When a fuse link blows, a thin wire inside it melts. This part must then show it: a red end that moves out by 5 mm or more and stays out, with no other source of energy.

It sits on the outer face of an aluminium end plate. Measure from the blade's axis on that face, y up.

- **Pegs:** two on the plate, 2 mm in diameter and 0.9 mm high, at (±4, 16), ready to be riveted over.
- **Wire:** 0.15 mm, comes out through a 1.5 mm hole at (0, 17) and is welded to your part. Load it with 2 N at most.
- **Sand:** grains from 0.2 mm lie behind that hole and must not leak out.
- **Screw heads:** 5.5 mm across and 2.4 mm high, at (±9.75, 19.5). Until the wire melts, nothing may stand higher than they do.
- **Blade:** its top is at y = 7.5. Keep below y = 24 for the handle.

The plate reaches about 100 °C. 200,000 a year.

A single folded leaf can be spring, hinge and flag at once. I take stainless spring strip 301, 0.12 mm thick, blanked and folded on a multi-slide.

The base, 14 x 7 mm, takes both pegs in 2.2 mm holes and covers the plate's wire hole. Only a 0.3 mm pinhole is left, and with the wire in it no grain gets through.

A 5 mm wide leg runs down to a fold of 1 mm inner radius, just above the blade, and returns as a 13 mm flag. Held flat, its outer face is 2.24 mm off the plate, so even with the wire bent over it stays under the screw heads.

The leaf is formed 30° further open. Released, its tip moves 13 x sin 30° = 6.5 mm. Holding it takes an estimated 1.2 N, which at the fold gives 1.2 x 8.8 / 0.012 = 880 MPa, within what hard strip springs back from. The flag's end is dipped in red lacquer.

The part in OpenSCAD (millimetres):

```openscad
// Indicator spring. Drawn as the wire holds it; relaxed, the flag stands 30 degrees further open.

$fn = 96;

PEG_X = 4;
PEG_Y = 16;
PEG_D = 2;
PEGS = [[-PEG_X, PEG_Y], [PEG_X, PEG_Y]];
LEAF_T = 0.12;
LEAF_R = 1;
FOLD_Y = 9.3;
FOLD_R = 1;
BASE_W = 14;
BASE_H = 7;
FLAG_W = 5;
FLAG_L = 13;
PINHOLE_D = 0.3;
PEG_PLAY = 0.2;
WIRE_Y = 17;

fold_outer = FOLD_R + LEAF_T;
height = 2 * fold_outer;
eps = 0.01;

// Points of the fold between its two ends, from angle a to angle b
function fold_arc(r, a, b, n = $fn / 2) = [
    for (i = [1 : n - 1])
        let (t = a + (b - a) * i / n)
        [FOLD_Y + r * cos(t), fold_outer + r * sin(t)]
];

// Side view of the leaf, y to the right and z up
module leaf_profile() {
    polygon(concat(
        [[PEG_Y, 0], [FOLD_Y, 0]],
        fold_arc(fold_outer, 270, 90),
        [
            [FOLD_Y, height],
            [FOLD_Y + FLAG_L + eps, height],
            [FOLD_Y + FLAG_L + eps, height - LEAF_T],
            [FOLD_Y, height - LEAF_T]
        ],
        fold_arc(FOLD_R, 90, 270),
        [[FOLD_Y, LEAF_T], [PEG_Y, LEAF_T]]
    ));
}

// Top view of the leaf, rounded at the free end of the flag
module leaf_outline() {
    hull() {
        for (side = [-1, 1])
            translate([side * (FLAG_W / 2 - LEAF_R), FOLD_Y + FLAG_L - LEAF_R])
                circle(r = LEAF_R);
        translate([-FLAG_W / 2, FOLD_Y - fold_outer - eps])
            square([FLAG_W, FOLD_R]);
    }
}

module leaf() {
    intersection() {
        rotate([90, 0, 90])
            linear_extrude(height = FLAG_W + 2 * eps, center = true)
                leaf_profile();
        translate([0, 0, -eps])
            linear_extrude(height = height + 2 * eps)
                leaf_outline();
    }
}

module base() {
    linear_extrude(height = LEAF_T)
        difference() {
            hull()
                for (side = [-1, 1])
                    translate([side * (BASE_W - BASE_H) / 2, PEG_Y])
                        circle(d = BASE_H);
            for (peg = PEGS)
                translate(peg)
                    circle(d = PEG_D + PEG_PLAY);
        }
}

// The pinhole goes through both the base and the flag
module pinhole() {
    translate([0, WIRE_Y, -1])
        cylinder(d = PINHOLE_D, h = height + 2);
}

difference() {
    union() {
        leaf();
        base();
    }
    pinhole();
}
```
